- Passes the drive's torque from an axle to a plastic wheel centre; 40 a year.
- Datum: z = 0 at the axle's shoulder, +z outward.
- Axle: 12 mm shoulder, then a 7.9 mm square from z = 0 to 8.5, with an M4 thread in its end. A 12 × 2.5 mm washer and an M4 button screw pull the hub on.
- Wheel centre: 5 mm thick, 32 mm across, its inner face at z = 8. It has a 15.3 mm hole and six M3 screws on a 24.6 mm circle, reaching 6.5 mm into the hub.
- A push-in cap, 14 mm across, closes the outer end over the screw. It needs 4 mm of depth above the screw head, and must come out with a flat blade.
- Torque: 7.5 N m peak, both ways. Wheel load: 167 N.
- Works in sand and splashes.

The torque comes in through a square, so the hub needs a broached 8 mm hole. Over 8.5 mm of length, 7.5 N m gives about 40 MPa near the square's corners, which 6061 takes.

Everything else is round and is turned from bar. A 32 mm flange, 8 mm thick, backs the whole wheel centre and holds six tapped M3 holes; each screw sees 7.5 / 0.0123 / 6 = 102 N across it. A 15 mm nose centres the wheel with 0.3 mm play.

The nose is bored to 12.5 mm down to z = 9. That is 0.5 mm beyond the axle's end, so the washer clamps the hub and not the axle. The nose ends at z = 18, which leaves 4.3 mm over the screw head for the cap. A notch across its end, 4 mm wide and 1 mm deep, lets a blade under the cap.

The model, in build123d:

```python
"""Wheel hub."""

import math
from build123d import *

LEAD_IN = 0.5
SQUARE_W = 8
SPOKES = 6
STAR_D = 32
STAR_PCD = 24.6
WHEEL_HUB_T = 8
WHEEL_HUB_L = 18
WHEEL_HUB_NOSE_D = 15
WHEEL_HUB_BORE = 12.5
WHEEL_HUB_FLOOR = 9
PRY_W, PRY_DEPTH = 4, 1  # a blade goes under the cap here
WHEEL_HUB = [(0, 0), (STAR_D, 0, LEAD_IN), (STAR_D, WHEEL_HUB_T, 0.3), (WHEEL_HUB_NOSE_D, WHEEL_HUB_T), (WHEEL_HUB_NOSE_D, WHEEL_HUB_L, 0.3),
             (WHEEL_HUB_BORE, WHEEL_HUB_L, 0.3), (WHEEL_HUB_BORE, WHEEL_HUB_FLOOR), (0, WHEEL_HUB_FLOOR)]
DOWN = (Align.CENTER, Align.CENTER, Align.MAX)


def polar(r, angle):
    return r * math.cos(math.radians(angle)), r * math.sin(math.radians(angle))


def circle_of(diameter, count=4, start=45):
    return [polar(diameter / 2, start + 360 * k / count) for k in range(count)]


def chamfered(corners):
    """The points (radius, z) of a half section."""
    spots, points = [Vector(c[0] / 2, c[1]) for c in corners], []
    for k, corner in enumerate(corners):
        sides = (spots[k - 1], spots[(k + 1) % len(spots)])
        points += [spots[k] + (side - spots[k]).normalized() * corner[2] for side in sides] if len(corner) > 2 else [spots[k]]
    return [(p.X, p.Y) for p in points]


def half_section(corners):
    with BuildSketch(Plane.XZ) as section:
        Polygon(*chamfered(corners), align=None)
    return section.sketch


def drill(d, depth):
    """A hole down from each current location."""
    Cylinder(d / 2, depth, align=DOWN, mode=Mode.SUBTRACT)


with BuildPart() as hub:
    revolve(half_section(WHEEL_HUB), Axis.Z)
    with BuildSketch():
        Rectangle(SQUARE_W, SQUARE_W)
    extrude(amount=WHEEL_HUB_FLOOR, mode=Mode.SUBTRACT)
    with Locations(*[(x, y, WHEEL_HUB_T) for x, y in circle_of(STAR_PCD, SPOKES, 30)]):
        drill(3, WHEEL_HUB_T)
    with Locations((0, 0, WHEEL_HUB_L)):
        Box(PRY_W, STAR_D, PRY_DEPTH, align=DOWN, mode=Mode.SUBTRACT)

result = hub.part
```
